Please design the cross frame that carries seven long vessels inside a flooded underwater hull. We need 16 a year.

All positions are from the hull's axis. The vessels are 400 mm across: one on the axis, six at 430 mm radius, at 30°, 90° and so on from the horizontal. Each lies in a 4 mm rubber liner, and some swell by 1.4 mm a side. Six rails, 40 wide and 20 deep, run past at 0°, 60° and so on, with their outer faces at 651 mm radius; one M10 screw holds each. Cables and pipes pass in 64 mm grommets at 248 mm radius, on the rails' angles. The hull's rings have a rough bore of 660 mm radius.

The worst frame carries 37 kN when the vehicle is hoisted at 2 g. The centre and upper vessels make 16 kN of that. All of it leaves through the two lower rails.

Everything lies in one plane, so a flat plate does the job: 20 mm 6061-T6, laser-cut, drilled in a jig and anodised.

The outline is 652 mm in radius, 8 mm clear of the rough rings. The seven holes are 409.2 mm, which leaves about 0.5 mm round a lined vessel; the rubber takes the rest of the swelling. Webs of 20.8 mm remain between them. The two lower webs carry the 16 kN at 30° to the vertical: 9.2 kN on 20.8 × 20 mm, or 22 MPa. Each lower rail takes 37 / (2 cos 30°) = 21 kN on 40 × 20 mm, or 27 MPa. Both are low for 6061.

Notches 41 mm wide seat the rails just under the rim, and a tapped M10 hole in each floor takes the screw. Six 80 mm holes at 545 mm radius save 1.6 kg.

CAD program (FreeCAD, mm):

```python
"""Saddle frame."""

import math
import FreeCAD as App
import Part
from FreeCAD import Vector


def polar(r, angle, z=0):
    return Vector(r * math.cos(math.radians(angle)), r * math.sin(math.radians(angle)), z)


def spaced(count, first=0):
    return [first + 360 * k / count for k in range(count)]


PITCH = {10: 1.5}
PLATE = 20  # the frame's thickness
SIX = spaced(6)
SLOT_R, SLOT_ANGLES, VESSEL_R, SADDLE_PLAY = 430, spaced(6, 30), 200, 0.6
SADDLE_LINER = 4
SLOTS = [Vector(0, 0, 0)] + [polar(SLOT_R, a) for a in SLOT_ANGLES]
WAY_R, WAY_D, LIGHTENING_R, LIGHTENING_D = 248, 64, 545, 80
FRAME_R = 652
RAIL_R = 651
RAIL_WIDTH = 40
RAIL_DEPTH = 20


def tap_drill(d):
    return d - PITCH[d]


def drill(at, along, d, depth, thread):
    """A tapped hole with its drill's point; thread: tapped length."""
    core = tap_drill(d) / 2
    tapped = Part.makeCylinder(d / 2, thread + 1, at - along, along)
    bore = Part.makeCylinder(core, depth, at, along)
    point = Part.makeCone(core, 0, 0.6 * core, at + along * depth, along)
    return tapped.fuse([bore, point])


def through(r, at):
    return Part.makeCylinder(r, PLATE + 2, at - Vector(0, 0, 1))


def frame_cutouts():
    """Seats for the vessels, ways for cables and pipes, lightening holes, and notches for the rails."""
    cutouts = [through(VESSEL_R + SADDLE_LINER + SADDLE_PLAY, slot) for slot in SLOTS]
    cutouts += [through(WAY_D / 2, polar(WAY_R, a)) for a in SIX]
    cutouts += [through(LIGHTENING_D / 2, polar(LIGHTENING_R, a)) for a in SIX]
    notch = Part.makeBox(2 * RAIL_DEPTH, RAIL_WIDTH + 1, PLATE + 2,
                         Vector(RAIL_R - RAIL_DEPTH, -(RAIL_WIDTH + 1) / 2, -1))
    cutouts += [notch.rotated(Vector(0, 0, 0), Vector(0, 0, 1), a) for a in SIX]
    return cutouts


holes = [drill(polar(RAIL_R - RAIL_DEPTH, a, PLATE / 2), polar(-1, a), 10, 29, thread=23) for a in SIX]

frame = Part.makeCylinder(FRAME_R, PLATE)
frame = frame.cut(frame_cutouts())
frame = frame.cut(holes)

result = frame
Part.show(result)
```
